- Covers the live rear joints of a battery breaker, 384 V nominal, and should let them be seen.
- Datum: breaker's rear face, its middle, floor sheet; x right, y rearward, z up, mm.
- The breaker sits on a steel bracket 150 wide, open at top and rear. Its side walls reach y 100 and z 175.
- Six copper bars, 25 × 5, coated with epoxy except at their joints, run out rearward at x −35, 0 and 35: three at z 30 to 35, three at z 155 to 160. They are already bolted to the breaker and to supports further back when the guard is fitted, from the left.
- Upper bolt heads reach z 167.
- Three sleeved leads, 5.2 thick, leave rearward at x −35, 0 and 35, z 48.
- M5 threads in the floor: x ±63, y 121.
- A post stands at x −106.
- Openings must stop a test finger of 12 mm.
- Indoors, 0 to 40 °C. 1,000 a year.

Because the bars are bolted to the breaker and their supports before this guard goes on, it can't be threaded over them. I give its back two slots that are open at the right edge, so it slides in sideways from the left.

It is one sheet of 2 mm clear, flame-retardant polycarbonate, cut on a steel-rule die and bent hot into a top, a back and a foot. The bracket's own walls close the sides. The top rests on them at z 175, 8 above the bolt heads, and the back is screwed to them at both sides.

The slots are 9 high for bars of 5, which leaves 2 above and below. They cut the back into three tongues, joined only at the left. There the guard runs 25 past the bracket, so the strip that joins them is 48 wide instead of 23; it ends 6 short of the post.

Three holes of 10 pass the sleeved leads. The foot turns rearward, 26 deep, and puts its two screws outside the live space.

The foot alone doesn't hold the back against the test finger. With the back ending at x 75, 5 behind the walls, the middle tongue, 127 long, 116 high and free at the right, bends 7 under about 2 N, which opens the gap there from 5 to 12, while the test finger pushes with 10 N. So I ask the bracket's designer to run its walls on to y 105 and turn them outward there, as lips 17 wide from z 6 to 173, tapped M3 at x ±84, z 95 and 167.

The back lies flat on these lips, which leaves no gap at the sides, and takes two M3 screws into each. Its holes of 4.5, under washers 7 across, leave the screws 0.75 all round for the scatter of the hot bends. At the right only the back runs on to x 92; the top stops at x 75, as the card cage stands beside it at x 77.

A slot has room for a finger only at the right of the bars. There 10 N bend the middle tongue's edge in by 4, taken as a strip 30 high between the lips: 10 × 23² × 131² / (3 × 46,000 × 154). That opens the slot from 9 to √(9² + 4²), about 10, which still stops the finger of 12.

The model, in CadQuery:

```python
"""Breaker guard. y starts at the front face of its back, 105 behind the breaker's rear face; x and z are the brief's."""

import cadquery as cq

FRAME_T = 2
PLATE_R = 2
M3, M4, M5, M6, M8, M10, M12 = 3, 4, 5, 6, 8, 10, 12
CLEAR = {M3: 3.4, M4: 4.5, M5: 5.5, M6: 6.6, M8: 9, M10: 11, M12: 13.5}  # ISO 273 medium
DECK = 90
BREAKER = (105, 74, 160)
BREAKER_Y = -373
BREAKER_BACK = BREAKER_Y + BREAKER[1]
BRACKET_W, BRACKET_H, BRACKET_D = 150, 175, 100
BAR_T = 5
BAR_PITCH = 35
LOAD_Z = 120
LINE_Z = 245
GUARD_FOOT = 26
BREAKER_GUARD_Y, BREAKER_GUARD_SPINE, BREAKER_GUARD_FIX = BREAKER_BACK + BRACKET_D + 5, (-100, -52), (63, 16)
BAR_SLOT, TAP_HOLE, TAP_HOLE_Z = 9, 10, 138
LIP_W, LIP_Z = 17, (6, 173)  # lips of the bracket's walls, on which the back lies
LIP_SCREW_X, LIP_SCREW_Z = 84, (95, 167)

t, (left, spine), right = FRAME_T, BREAKER_GUARD_SPINE, BRACKET_W / 2
back = BREAKER_BACK - BREAKER_GUARD_Y
middle = (left + right) / 2


def bend(y, z):
    """Selects the long edge at y, z."""
    return cq.selectors.NearestToPointSelector((middle, y, z))


sheet = (
    cq.Workplane("YZ", origin=(left, 0, 0))
    .polyline([
        (back, BRACKET_H),
        (0, BRACKET_H),
        (0, 0),
        (GUARD_FOOT, 0),
        (GUARD_FOOT, t),
        (t, t),
        (t, BRACKET_H + t),
        (back, BRACKET_H + t),
    ])
    .close()
    .extrude(right - left)
    .edges(bend(0, BRACKET_H) + bend(t, t))
    .fillet(t)
    .edges(bend(t, BRACKET_H + t) + bend(0, 0))
    .fillet(2 * t)
)

# Only the back runs on over the right lip; the top stops short of the card cage
ear = (
    cq.Workplane("XZ", origin=(right, 0, LIP_Z[0]))
    .rect(LIP_W, LIP_Z[1] - LIP_Z[0], centered=False)
    .extrude(-t)
)

bar_slots = (
    cq.Workplane("XZ")
    .pushPoints([(right, z + BAR_T / 2 - DECK) for z in (LOAD_Z, LINE_Z)])
    .rect(2 * (right - spine), BAR_SLOT)
    .extrude(2 * t, both=True)
    .edges("|Y")
    .fillet(PLATE_R)
)

tap_holes = (
    cq.Workplane("XZ", origin=(0, 0, TAP_HOLE_Z - DECK))
    .rarray(BAR_PITCH, 1, 3, 1)
    .circle(TAP_HOLE / 2)
    .extrude(2 * t, both=True)
)

foot_holes = (
    cq.Workplane("XY", origin=(0, BREAKER_GUARD_FIX[1], 0))
    .rarray(2 * BREAKER_GUARD_FIX[0], 1, 2, 1)
    .circle(CLEAR[M5] / 2)
    .extrude(2 * t, both=True)
)

# Wide for their M3 screws, which have washers, to take up the scatter of the hot bends
lip_holes = (
    cq.Workplane("XZ")
    .pushPoints([(x, z) for x in (-LIP_SCREW_X, LIP_SCREW_X) for z in LIP_SCREW_Z])
    .circle(CLEAR[M4] / 2)
    .extrude(2 * t, both=True)
)

result = sheet.union(ear).cut(bar_slots).cut(tap_holes).cut(foot_holes).cut(lip_holes)
```
